Each end of a linear axis needs a housing for its belt pulley, 800 a year, that takes a gearbox on either side: spigot 95 mm, up to 3 mm long, M8 screws on a 109 mm square or a 130 mm circle. From the pulley's axis at mid-width, two 95 x 18 mm bearings sit with their inner faces at y = ±30, each followed by a 0.5 mm shim and a 95 x 3 mm circlip; the mounting plate lies at x = -69, with M8 screws at y = ±41, z = -33 and 9.5, M4 at y = ±25, z = 55.5, and 8 mm dowels at y = ±41, z = -12. The 50 mm belt reaches 44.2 mm from the axis, loads the bearings with 13,600 N toward the plate, and must be pushed round by hand, in and out through two 57 x 13 mm slots in the plate, centred at z = 42.5 and -40.5; the foot is level with the beam at z = -73.

Bearings and gearbox spigot share one diameter, so a single 95 mm bore runs right through. Both seats are cut in one pass and line up, and the pulley goes in from the side without splitting the housing. Circlips replace shoulders.

The circlips end 51.5 mm from the middle. Another 3.5 mm for the spigot makes the head 110 mm wide.

It is milled from 6061-T6 block in five set-ups and anodised. Each bearing presses with 6,800 N on 95 x 18 mm, only 4 MPa.

A window 58 x 94 mm opens toward the plate and runs into the bore without a step, so the bore leads a new belt round. It ends 1 mm short of each bearing seat. Its mouth is flared 1.5 mm.

Both gearbox patterns are tapped M8, 16 mm deep, on both sides. One side also has two M6 holes, 110 mm apart. A shallow recess continues the belt's line over the outside.

The part in FreeCAD (millimetres):

```python
"""Head. The origin lies on the pulley's axis; the beam is toward -x."""

import math
import FreeCAD as App
import Part
from FreeCAD import Vector

TAP_DRILL = {4: 3.3, 5: 4.2, 6: 5.0, 8: 6.8}
DRILL_POINT = 140
DRILL_PAST = 3  # a blind hole is drilled so far past its thread
LEAD_IN = 0.5
CHANNEL_W, CHANNEL_Z = 58, (26, 39)  # the belt's return channel in the beam, its heights from the beam's underside; the plate's lower slot and the head's window are level with its floor
DOWEL_Y = 41
DOWEL_Z = 61
DOWEL_PRESS = 7.98
DOWEL_PILOT = 7.8
DOWEL_DEPTH = 12
AXIS_Z = 73
PULLEY_FACE = 52
FLANGE_T = 4
BEARING_D = 95
BEARING_B = 18
BEARING_Y = PULLEY_FACE / 2 + FLANGE_T
SHIM_T = 0.5
CLIP_T = 3
CLIP_GROOVE_D, CLIP_GROOVE_W = 98.5, 3.15
CLIP_Y = BEARING_Y + BEARING_B + SHIM_T
HEAD_L, HEAD_W, HEAD_H, HEAD_R, HEAD_FOOT_R, HEAD_BEVEL = 138, 110, 137, 14, 3, 2
RECESS_W, RECESS_D, RECESS_R, RECESS_X, RECESS_Z = 50, 1.5, 5, -47, -46  # its two ends, from the pulley's axis
GEARBOX_SQUARE, GEARBOX_CIRCLE, GEARBOX_THREAD = 109, 130, 16  # gearbox face: 8 x M8, centred in the 95 H7 bore
SIDE_HOLE_X, SIDE_HOLE_THREAD = 55, 10  # 2 x M6, in one side only
WINDOW_H, WINDOW_DEPTH, WINDOW_R = 2 * (AXIS_Z - CHANNEL_Z[0]), 63, 8.5  # runs into the bore without a step, and the bore leads the belt round
FLARE = 1.5
PLATE_SCREW_Z = (40, 82.5)
PLATE_SCREW_THREAD = 16
TOP_SCREW_Y = 25
TOP_SCREW_Z = 128.5
TOP_SCREW_THREAD = 12
SIDES = (-1, 1)
DOWELS = [(s * DOWEL_Y, DOWEL_Z) for s in SIDES]


def point_length(diameter, angle=DRILL_POINT):
    return diameter / 2 / math.tan(math.radians(angle / 2))


def blind_hole(diameter, depth, pilot, lead_in=0.0):
    """A tapped or reamed hole down from z = 0, with the rest of its pilot hole and the drill's point."""
    r, floor = diameter / 2, depth + DRILL_PAST
    mouth = [(r + lead_in, 0), (r, -lead_in)] if lead_in else [(r, 0)]
    points = [(0, 0), (0, -floor - point_length(pilot)), (pilot / 2, -floor), (pilot / 2, -depth), (r, -depth), *mouth[::-1]]
    profile = Part.makePolygon([Vector(x, 0, z) for x, z in points + points[:1]])
    return Part.Face(profile).revolve(Vector(0, 0, 0), Vector(0, 0, 1), 360)


def tapped_hole(size, depth):
    return blind_hole(size, depth, TAP_DRILL[size])


def placed(hole, point, normal):
    """The hole with its mouth at the point, in a face with the given outward normal."""
    placement = App.Placement(point, App.Rotation(Vector(0, 0, 1), normal))
    return hole.transformed(placement.toMatrix())


def head_outline(inset=0.0):
    """The head seen from the side, about the pulley's axis; inset moves its top and outer end inward."""
    left, bottom = -HEAD_L / 2, -AXIS_Z
    right, top = left + HEAD_L - inset, bottom + HEAD_H - inset
    r, foot = HEAD_R - inset, HEAD_FOOT_R
    k = 1 - math.cos(math.radians(45))
    a = Vector(left, 0, bottom)
    b = Vector(right - foot, 0, bottom)
    c = Vector(right, 0, bottom + foot)
    d = Vector(right, 0, top - r)
    e = Vector(right - r, 0, top)
    f = Vector(left, 0, top)
    edges = [
        Part.LineSegment(a, b).toShape(),
        Part.Arc(b, Vector(right - k * foot, 0, bottom + k * foot), c).toShape(),
        Part.LineSegment(c, d).toShape(),
        Part.Arc(d, Vector(right - k * r, 0, top - k * r), e).toShape(),
        Part.LineSegment(e, f).toShape(),
        Part.LineSegment(f, a).toShape(),
    ]
    return Part.Face(Part.Wire(edges))


def extrude_both(face, amount):
    return face.translated(Vector(0, -amount, 0)).extrude(Vector(0, 2 * amount, 0))


def head_recess():
    """The shallow recess that carries the belt's line over the top and down the end."""
    core = head_outline(RECESS_D)
    recess = Part.makeBox(HEAD_L, RECESS_W, HEAD_H, Vector(RECESS_X, -RECESS_W / 2, RECESS_Z))
    ends = [e for e in recess.Edges
            if (e.BoundBox.ZLength > 1 and e.CenterOfMass.x < RECESS_X + 1)
            or (e.BoundBox.XLength > 1 and e.CenterOfMass.z < RECESS_Z + 1)]
    recess = recess.makeFillet(RECESS_R, ends)
    return recess.cut(extrude_both(core, HEAD_W))


GEARBOX_HOLES = [(a * r, b * r) for r in (GEARBOX_SQUARE / 2, GEARBOX_CIRCLE / 2 * math.cos(math.radians(45))) for a in SIDES for b in SIDES]
PLATE_SCREWS = [(s * DOWEL_Y, z) for s in SIDES for z in PLATE_SCREW_Z]
TOP_SCREWS = [(s * TOP_SCREW_Y, TOP_SCREW_Z) for s in SIDES]

outline, recess = head_outline(), head_recess()
head = extrude_both(outline, HEAD_W / 2)
head = head.makeChamfer(HEAD_BEVEL, [e for e in head.Edges
                                     if abs(e.CenterOfMass.y) > HEAD_W / 2 - 0.01
                                     and e.CenterOfMass.x > 1 - HEAD_L / 2])
head = head.cut(recess)

head = head.cut(Part.makeCylinder(BEARING_D / 2, HEAD_W, Vector(0, -HEAD_W / 2, 0), Vector(0, 1, 0)))
for s in SIDES:
    inward = Vector(0, -s, 0)
    head = head.cut(Part.makeCone(BEARING_D / 2 + LEAD_IN, BEARING_D / 2, LEAD_IN, Vector(0, s * HEAD_W / 2, 0), inward))
    head = head.cut(Part.makeCylinder(CLIP_GROOVE_D / 2, CLIP_GROOVE_W, Vector(0, s * (CLIP_Y + CLIP_T), 0), inward))

window = Part.makeBox(WINDOW_DEPTH, CHANNEL_W, WINDOW_H, Vector(-HEAD_L / 2, -CHANNEL_W / 2, -WINDOW_H / 2))
window = window.makeFillet(WINDOW_R, [e for e in window.Edges if e.BoundBox.XLength > 1])
head = head.cut(window)
head = head.makeChamfer(FLARE, [e for e in head.Edges
                                if e.CenterOfMass.x < -HEAD_L / 2 + 0.01
                                and abs(e.CenterOfMass.y) < CHANNEL_W / 2 + 1
                                and abs(e.CenterOfMass.z) < WINDOW_H / 2 + 1])

holes = []
for s in SIDES:
    for x, z in GEARBOX_HOLES:
        holes.append(placed(tapped_hole(8, GEARBOX_THREAD), Vector(x, s * HEAD_W / 2, z), Vector(0, s, 0)))
    holes.append(placed(tapped_hole(6, SIDE_HOLE_THREAD), Vector(s * SIDE_HOLE_X, HEAD_W / 2, 0), Vector(0, 1, 0)))
for positions, hole in (
    (PLATE_SCREWS, tapped_hole(8, PLATE_SCREW_THREAD)),
    (TOP_SCREWS, tapped_hole(4, TOP_SCREW_THREAD)),
    (DOWELS, blind_hole(DOWEL_PRESS, DOWEL_DEPTH, DOWEL_PILOT, LEAD_IN)),
):
    for y, z in positions:
        holes.append(placed(hole, Vector(-HEAD_L / 2, y, z - AXIS_Z), Vector(-1, 0, 0)))
for hole in holes:
    head = head.cut(hole)

result = head.removeSplitter()
Part.show(result)
```
